The middle one of three nested shafts in a robot's gear case is a 25 mm steel tube, and this gear drives it and also supports its end. Lengths count backwards from the gear's front. A ball bearing 35 × 47 × 7, held in the gear before it, carries this part from 0 to 7 mm. The tube ends at 26 mm, has a 6 mm wide flat key, 22 mm long and 1.5 mm proud, from 1 to 23 mm, and a dimple at 15 mm, a quarter turn anticlockwise from the key as seen from the rear, for a screw that fixes the gear endwise. The innermost shaft's bearing, 25 × 42 × 9, runs inside this part from 28 to 37 mm and needs 1.5 mm of free travel forward. A 30-tooth pinion of module 2 meshes from 23 to 37 mm, 70 mm off the axis. Expect 14 N m at peak and 3,400 rpm, in grease, and 400 pieces a year.

This wheel is gear, journal and bearing housing at once, because three shafts must end within a short case. It has 40 teeth, 84 mm across and 14 mm wide.

The front 7 mm are ground to 35 mm as the journal. A 38 mm step behind it touches only the bearing's inner ring. Then comes a 44 mm hub with an M5 thread at 15 mm, where a dog-point screw enters the tube's dimple.

At the rear a 42.02 mm seat, 10.5 mm deep, lets the inner shaft's bearing slide by its 1.5 mm. The tube ends just short of the seat's floor.

The flat key keeps the keyway shallow, so at least 2.9 mm of steel remains under the journal, at the keyway's corners. It bears 14 / 0.0125 / (16 × 1.5) = 47 MPa at peak. Case-hardened 16MnCr5, hobbed and ground, suits both teeth and journal.

The model, in CadQuery:

```python
"""B wheel."""

import math
import cadquery as cq

EDGE = 0.3
FLOATING = 0.02
BACKLASH = 0.04  # of a mesh, in modules
SEAT_D, SEAT_WIDTH = 42, 9  # B6905
KEY_WIDTH, KEY_HEIGHT, KEY_SUNK = 6, 4, 2.5
MODULE, TEETH, BORE = 2, 40, 25
STEPS = [(35, 7), (38, 1), (44, 15)]
RIM_WIDTH = 14
SCREW_AT = 15
END_FLOAT = 1.5
WHEEL_SCREW = 5


def polar(r, angle):
    return r * math.cos(math.radians(angle)), r * math.sin(math.radians(angle))


def half_tooth(module, teeth, radius):
    """Half the angle of a 20 degree involute tooth at that radius."""
    pitch, pressure = module * teeth / 2, math.radians(20)
    roll = math.acos(min(1, pitch * math.cos(pressure) / radius))
    return math.degrees((math.pi - BACKLASH) * module / (4 * pitch) + math.tan(pressure) - pressure - math.tan(roll) + roll)


def toothed(module, teeth, start, end):
    pitch = module * teeth / 2
    root, tip = pitch - 1.25 * module, pitch + module
    base = max(pitch * math.cos(math.radians(20)), root + 0.3 * module)
    flank = [(r, half_tooth(module, teeth, r)) for r in (base, (base + tip) / 2, tip)]
    foot = flank[0][1] + math.degrees(0.1 * module / root)
    outline = cq.Workplane("XY", origin=(0, 0, start)).moveTo(*polar(root, -foot))
    for angle in (360 * k / teeth for k in range(teeth)):
        rising = [polar(r, angle - a) for r, a in flank]
        falling = [polar(r, angle + a) for r, a in flank[::-1]]
        outline = (
            outline.lineTo(*rising[0])
            .threePointArc(rising[1], rising[2])
            .lineTo(*falling[0])
            .threePointArc(falling[1], falling[2])
            .lineTo(*polar(root, angle + foot))
        )
        if angle < 360 * (teeth - 1) / teeth:
            outline = outline.lineTo(*polar(root, angle + 360 / teeth - foot))
    return outline.close().extrude(end - start)


# hub and rim
rim_start = sum(length for _, length in STEPS)
top = rim_start + RIM_WIDTH
wheel = toothed(MODULE, TEETH, rim_start, top)
z = 0
for d, length in STEPS:
    wheel = wheel.union(cq.Workplane("XY", origin=(0, 0, z)).circle(d / 2).extrude(length))
    z += length

# bore and bearing seat, with their edges broken
r, mouth = BORE / 2, (SEAT_D + FLOATING) / 2
seat_floor = top - SEAT_WIDTH - END_FLOAT
bore = (
    cq.Workplane("XZ")
    .polyline([
        (0, 0), (0, top), (mouth + EDGE, top), (mouth, top - EDGE),
        (mouth, seat_floor), (r, seat_floor), (r, EDGE), (r + EDGE, 0),
    ])
    .close()
    .revolve(360, (0, 0, 0), (0, 1, 0))
)

keyway_reach = BORE / 2 - KEY_SUNK + KEY_HEIGHT + 0.3
keyway = cq.Workplane("XY").box(keyway_reach, KEY_WIDTH, top, centered=(False, True, False))

# screw hole, through the +Y side only
screw = cq.Workplane("XZ", origin=(0, 0, SCREW_AT)).circle(WHEEL_SCREW / 2).extrude(-MODULE * TEETH)

result = wheel.cut(bore).cut(keyway).cut(screw)
```
